- Runs through the middle of a robot joint. It carries the output's angle back to an encoder ring at the rear, and keeps the wiring off the spinning motor shaft.
- Datum: the front end of the output disc's bore; z points to the rear.
- Output disc: bore Ø12.7 from z = 0 to 10. The tube is glued in and turns with it.
- Motor shaft: bore Ø14 from z = 24.5 to 127.5, up to 3,000 rpm. It must not be touched.
- Encoder ring: bore Ø12.7 from z = 128 to 140, held on the joint's axis by its own bearing. One M2 set screw at z = 138.25 clamps it to the tube.
- Wiring: a 48 V plug 10.2 x 5.2 with round ends must pass through with its cores trailing, and then the bus plug beside them. The bundle later twists by a full turn either way.
- Load: the encoder bearing's drag, and the thrust of the ring's set screw.
- 1,200 a year.

Two sizes close in on the wall: the 10.2 mm plug inside and the shaft's Ø14 bore outside. Drawn stainless tube of Ø13 with an 11.4 mm bore lets the plug through with 1.2 mm to spare and stays 0.5 mm clear of the shaft all round. The 48 V plug's two 3 mm cores, laid side by side against the wall, then leave room for a bus plug of 9 x 5.5 mm at most. The tube's 0.8 mm steel wall is ample for a bearing's drag.

I saw the tube to 140 mm and leave its middle as drawn. Only the two ends are turned, to Ø12.67, because drawn tube is not round or exact enough for a close fit in the disc and the ring. The front seat is 10 mm long, for the disc's whole bore. The rear seat is 12.5 mm long and takes the ring's 12 mm. Its wall is only 0.635 mm, which a hard-driven set screw would dent, so the screw is tightened to just 0.05 Nm and set with threadlocker. It then presses with about 125 N and holds some 0.1 Nm by friction, many times the bearing's drag.

Both seats have the same diameter and small chamfers outside, so either end starts easily in its bore. The bore's edges are broken by 0.1 mm for the wires.

The model, in OpenSCAD:

```openscad
// Large output tube. Here z = 0 lies 7 mm behind the front end of the output disc's bore, so the tube runs from -7 to 133.

$fn = 96;

LEAD = 0.5;
CLOSE = 0.03;
GAP = 1;
SPOKE_T = 6;
DISC_FLOOR = -GAP - SPOKE_T;
// output tube; the straight 48 V plug passes first, then the bus plug
TUBE_D = 13;
TUBE_BORE = 11.4;
TUBE_SEAT = 12.7;
BEARING_W = 7;
SEAL_W = 4;
SPRING_H = 1;
FLANGE_RIM = 5;
FLANGE_LIP = 1;
CARRIER_LIP = 2;
PLATE_T = 10;
RING_ROOM = 5;
MOTOR_RING_W = 4;
RING_W = 3;
RING_HUB_W = 3.5;
AIR_GAP = 0.5;

// z runs from the housing's front face to the cover
output = 3;  // z of the gear's output face
gear_end = 40;
stack = 26;
end_turns = 8;
brake_w = 16;

spring = gear_end + SEAL_W + FLANGE_LIP;
front_ball = spring + SPRING_H;
stator = max(gear_end + FLANGE_RIM + 2 + end_turns, front_ball + BEARING_W + 1);
stator_end = stator + stack;
rear_ball = stator_end + end_turns + 2;
brake = rear_ball + BEARING_W + CARRIER_LIP;
plate = brake + brake_w;
deck = plate + PLATE_T;
code_ring = plate + RING_ROOM - AIR_GAP - MOTOR_RING_W;
shaft_end = code_ring + MOTOR_RING_W;
tube_end = deck + AIR_GAP + RING_W + RING_HUB_W;

end_lead = 0.3;
bore_lead = 0.1;

module output_tube_profile() {
    r = (TUBE_SEAT - CLOSE) / 2;
    bore_r = TUBE_BORE / 2;
    polygon([
        // outside
        [r - end_lead, DISC_FLOOR],
        [r, DISC_FLOOR + end_lead],
        [r, output],
        [TUBE_D / 2, output + LEAD],
        [TUBE_D / 2, shaft_end - LEAD],
        [r, shaft_end],
        [r, tube_end - end_lead],
        [r - end_lead, tube_end],
        // bore
        [bore_r + bore_lead, tube_end],
        [bore_r, tube_end - bore_lead],
        [bore_r, DISC_FLOOR + bore_lead],
        [bore_r + bore_lead, DISC_FLOOR]
    ]);
}

rotate_extrude() output_tube_profile();
```
